We need the lengthwise member of a rover's box frame, 8 a year, one part for left and right, upper and lower level.

- Datum: the front end, which butts against a front rail. The rear end is flush with the rear panel's seat, 430 mm back.
- Cross members, 20 × 20 mm, meet the inner face at 10, 140, 230 (lower level only) and 420 mm. Each has an M5 thread, 15 deep, in the middle of its end. Top and bottom faces must be flush with them.
- A suspension plate and a cover panel lie flat on the outer face, so nothing may stand out there.
- The suspension plate's two M5 screws sit at 19 and 111 mm. In a hard landing they bring 300 N upward and 1.4 kN along the rail between them; sideways, one brings 1.1 kN and the other 0.35 kN in the opposite direction.
- Floor, panels and lid are fixed with M5 screws on several faces, at places that may still move.

Outdoor use, dry and dusty.

Fixings that may move, on several faces, call for slots rather than drilled threads. I take 20 × 20 slot 6 profile in 6063-T6, sawn to 430 mm. It matches the cross members' height, and M5 slot nuts go anywhere along it, except on the outer face within 8 mm of a cross member's screw, where the counterbore takes away the slot's lips. The suspension plate's screw at 19 mm is 9 mm from the nearest, and so still holds.

Four 5.5 mm holes at 10, 140, 230 and 420 mm pass the screws into the cross members. From the outer face each is counterbored 10 mm wide and 6.1 deep, down to the slot's floor. A button head, 9.5 × 2.75, disappears there, so plate and panel lie flat. Under the head 13.9 mm of rail remains, and an M5 × 25 screw reaches 11 mm into the thread.

At worst the sideways load bends the rail between its first two cross members by about 830 N × 29 mm = 24 N m, or 34 MPa in this section. All holes lie on the centreline, so one part turned round serves both sides and levels.

The part in build123d (millimetres):

```python
"""Side rail."""

from collections import namedtuple
from build123d import *

X = Vector(1, 0, 0)
PITCH = {3: 0.5, 4: 0.7, 5: 0.8, 6: 1, 8: 1.25, 10: 1.5}
CLEAR = {3: 3.4, 4: 4.5, 5: 5.5, 6: 6.6, 8: 9, 10: 11}
RAIL, SLOT, LIP, SLOT_DEPTH, SLOT_WIDTH, CORE_HOLE = 20, 6.2, 1.6, 6.1, 11, 4.2
HALF = RAIL / 2
FRONT_X = -75
SIDE_RAIL = 430
CAGE_FRONT = FRONT_X + HALF
FRAME_REAR = CAGE_FRONT + SIDE_RAIL
CROSS_X = (75, 165, FRAME_REAR - HALF)
BEAM_X = CAGE_FRONT + HALF
Bore = namedtuple("Bore", "at way d depth kind through sink", defaults=("plain", True, 0))


def drill(holes):
    """Cuts holes in the part at hand. A blind thread is drilled three pitches deeper."""
    tools = []
    for h in holes:
        mouth = Plane(Vector(h.at), z_dir=Vector(h.way))
        tools.append(Solid.make_cylinder(h.d / 2, h.depth, mouth))
        if h.kind == "tap" and not h.through:
            tools.append(Solid.make_cylinder((h.d - PITCH[h.d]) / 2, h.depth + 3 * PITCH[h.d], mouth))
        if h.sink:
            tools.append(Solid.make_cone(h.sink / 2, h.d / 2, (h.sink - h.d) / 2, mouth))
        if h.kind == "ream" and h.through:
            tools.append(Solid.make_cone(h.d / 2, h.sink / 2, (h.sink - h.d) / 2, mouth.offset(h.depth - (h.sink - h.d) / 2)))
        elif h.kind == "ream":
            tools.append(Solid.make_cone(h.d / 2, 0, 0.3 * h.d, mouth.offset(h.depth)))  # the drill's point
    add(tools, mode=Mode.SUBTRACT)


def profile_section():
    """The slot 6 profile: four T-slots round a core hole for M5."""
    slot = [(SLOT / 2, HALF + 1), (SLOT / 2, HALF - LIP), (SLOT_WIDTH / 2, HALF - LIP), (SLOT_WIDTH / 2, HALF - 3.5), (2.9, HALF - SLOT_DEPTH)]
    with BuildSketch() as section:
        RectangleRounded(RAIL, RAIL, 1.5)
        with PolarLocations(0, 4):
            Polygon(*slot[::-1], *[(-x, y) for x, y in slot], align=None, mode=Mode.SUBTRACT)
        Circle(CORE_HOLE / 2, mode=Mode.SUBTRACT)
    return section.sketch


def joint_holes(*places, head=10):
    """Counterbored from +x, for the screw that draws another rail against this one."""
    return [h for z in places for h in (Bore((HALF, 0, z), -X, CLEAR[5], RAIL), Bore((HALF, 0, z), -X, head, SLOT_DEPTH, "flat", False))]


SIDE_RAIL_HOLES = joint_holes(*(x - CAGE_FRONT for x in (BEAM_X, *CROSS_X)))
length = SIDE_RAIL
holes = SIDE_RAIL_HOLES

with BuildPart() as part:
    extrude(profile_section(), length)
    drill(holes)

result = part.part
```
